Inside a pool robot's sealed pod, this part holds the lithium battery and the circuit board, and clamps the steel ballast below. Datum: centre of the ballast's top face, z up, mm.
- Ballast: clamp it at (±23, ±35.5), where 2.9 screws enter posts that end 1.2 below the top face.
- Battery: 68 × 56 × 38, 0.3 kg, on foam pads 2 thick when squeezed; underside at z 27.6. The lid presses it down from above.
- Board: 50 × 84, underside at z 70.6, held by 2.9 screws at (±9, ±37).
- A switch stands in the middle; its tags, with wires on them, reach z 22.6.
- Pod wall: 54 radius. Leave room beside the part for leads.
- The robot is charged lying on its side.
- The plastic next to the cells must put itself out. 50,000 a year.

Lithium cells ask for a flame-retardant plastic, hence ABS rated V0. Moulding joins three jobs in one piece.

A deck 2.5 mm thick carries the pads with its top at z 25.6. It measures 78 × 91 mm with corners of 22 mm, which leaves space for leads along the pod's wall. The switch's tags end only 0.5 mm below the deck, so a 26 mm hole gives them and their wires room.

Four hollow legs, 12 mm across at the deck, stand on the ballast. The screws sit at the bottom of the legs, so they clamp the steel directly and don't bend the deck.

A wall 20 mm high surrounds the battery with about 0.5 mm of play and holds it when the robot lies on its side. Outside this wall four tapered posts, 45 mm tall, lift the board over the battery. They are cored from below to keep their walls even.

The model, in FreeCAD:

```python
"""Battery cradle. Here z = 0 is the pool's floor; the ballast's top face lies at STACK_Z = 39.4."""

import math
import FreeCAD as App
import Part
from FreeCAD import Vector

PILOT = {2.9: 2.3, 3.5: 2.8}  # cored holes for thread-forming screws
PASS = {2.9: 3.4, 3.5: 4}  # their clearance holes
POD_Z = 15
POD_T = 3.4
BALLAST_POST = (23, 35.5)
BALLAST_T = 3
BALLAST_COUNT = 7
STACK_Z = POD_Z + POD_T + BALLAST_COUNT * BALLAST_T
DECK_Z = 65
DECK_T = 2.5
PACK_L = 68
PACK_W = 56
BOARD_Z = 110
BOARD_POST = (9, 37)


def tan(degrees):
    return math.tan(math.radians(degrees))


def four(x, y):
    return [(x, -y), (-x, -y), (-x, y), (x, y)]


def post(radius, root, tip, draft=1.0):
    """A round boss or core pin along z, with that radius at its root, drafted toward its tip."""
    length = abs(tip - root)
    return Part.makeCone(radius, radius - length * tan(draft), length, Vector(0, 0, root), Vector(0, 0, tip - root))


def rounded_rectangle(width, length, corner, z):
    """A centred wire with rounded corners, at height z."""
    x, y = width / 2 - corner, length / 2 - corner
    centres = [(x, y), (-x, y), (-x, -y), (x, -y)]
    arcs = [
        Part.makeCircle(corner, Vector(cx, cy, z), Vector(0, 0, 1), 90 * i, 90 * i + 90)
        for i, (cx, cy) in enumerate(centres)
    ]
    edges = []
    for i, arc in enumerate(arcs):
        following = arcs[(i + 1) % 4]
        edges += [arc, Part.makeLine(arc.Vertexes[-1].Point, following.Vertexes[0].Point)]
    return Part.Wire(edges)


def slab(width, length, root, tip, corner, draft=1.0):
    """A rib, pad or pocket along z, with those sizes at its root, drafted toward its tip."""
    less = abs(tip - root) * tan(draft)
    profiles = [
        rounded_rectangle(width - 2 * inset, length - 2 * inset, corner - inset, z)
        for z, inset in sorted([(root, 0), (tip, less)])
    ]
    return Part.makeLoft(profiles, True, True)


def bore(diameter, start, end):
    return Part.makeCylinder(diameter / 2, abs(end - start), Vector(0, 0, start), Vector(0, 0, end - start))


def pilot(screw, mouth, end):
    """The cored hole for a thread-forming screw."""
    return post(PILOT[screw] / 2 + 0.05, mouth, end, 0.55)


def copies(shape, places):
    return [shape.translated(Vector(x, y, 0)) for x, y in places]


under = DECK_Z - DECK_T
deck = Part.Face(rounded_rectangle(78, 91, 22, under)).extrude(Vector(0, 0, DECK_T))
deck = deck.cut(bore(26, under - 1, DECK_Z + 1))  # for the switch's tags
wall = slab(PACK_L + 5.2, PACK_W + 5.2, DECK_Z, DECK_Z + 20, 4, 0.7)
wall = wall.cut(slab(PACK_L + 1.2, PACK_W + 1.2, DECK_Z + 20, DECK_Z, 2, 0.7))

bosses = copies(post(6, under, STACK_Z), four(*BALLAST_POST))  # legs clamp the ballast
bosses += copies(post(5.2, DECK_Z, BOARD_Z, 2), four(*BOARD_POST))
cradle = deck.multiFuse([wall] + bosses).removeSplitter()

for core in (
    copies(post(3.8, DECK_Z, STACK_Z + DECK_T), four(*BALLAST_POST))
    + copies(bore(PASS[2.9], STACK_Z, STACK_Z + DECK_T), four(*BALLAST_POST))
    + copies(post(3.2, under, BOARD_Z - 9, 2), four(*BOARD_POST))
    + copies(pilot(2.9, BOARD_Z, BOARD_Z - 9), four(*BOARD_POST))
):
    cradle = cradle.cut(core)

result = cradle.removeSplitter()
Part.show(result)
```
